As a drawer opens, this strip on its right side must lift one pin and hold another down, so that no second drawer can open. The box is 475 mm long and travels 400 mm. Two 6 mm pins stand one above the other, 14 mm apart, 26 mm behind the front edge of the shut box. The upper one must rise 8 mm early in the travel and stay up to the end; the lower may rise 2 mm at most. When the cabinet is locked, both pins stand 8 mm higher, and the strip must stop against the lower one under a 200 N pull. The pins end 3.7 mm from the box side, and a wall stands 13.2 mm from it. A slide runs 32.5 mm above the lower pin's axis. The box is also put in from the front, past the pins. It should run quietly, without grease. 3,000 a year.

Steel pins rub along this strip at every opening, so it is acetal, which slides dry. It is routed from 10 mm sheet, with an outline free of inside corners. The thickness overlaps the pins by 6.3 mm and leaves 3.2 mm to the wall.

Its underside runs 2 mm above the lower pin. The square nose is 6 mm high and just fits under the upper pin; a slope then rises 8 mm over 14 mm to the full height of 14 mm. When locked, the lower pin stands squarely in front of the nose, so a pull can't ride over it.

The strip is 420 mm long. With the drawer right out, the upper pin stands 395 mm from the nose, and the flat top runs to 406 mm. The rear end has the same slope, so the box can be pushed in past the pins. Four 4.5 mm holes take rivets, which share the 200 N at 50 N each.

The part in CadQuery (millimetres):

```python
"""Ramp.

x runs back from the nose, which stands 31 mm behind the front edge of the box;
y runs up from the underside, z outward from the box side.
"""

import cadquery as cq

M4_CLEAR = 4.5
LIFT = 8
PIN_GAP = 2
PIN_D = 6
PIN_END = 7
RAMP_L = 420
RAMP_T = 10
RAMP_RUN = 14
RAMP_HOLES = (30, 150, 270, 390)
NOSE_H = 2 * PIN_END - PIN_D - PIN_GAP
RAMP_H = NOSE_H + LIFT

result = (
    cq.Workplane("XY")
    .polyline([
        (0, 0),
        (RAMP_L, 0),
        (RAMP_L, NOSE_H),
        (RAMP_L - RAMP_RUN, RAMP_H),
        (RAMP_RUN, RAMP_H),
        (0, NOSE_H),
    ])
    .close()
    .extrude(RAMP_T)
    .pushPoints([(x, RAMP_H / 2) for x in RAMP_HOLES])
    .circle(M4_CLEAR / 2)
    .cutThruAll()
)
```
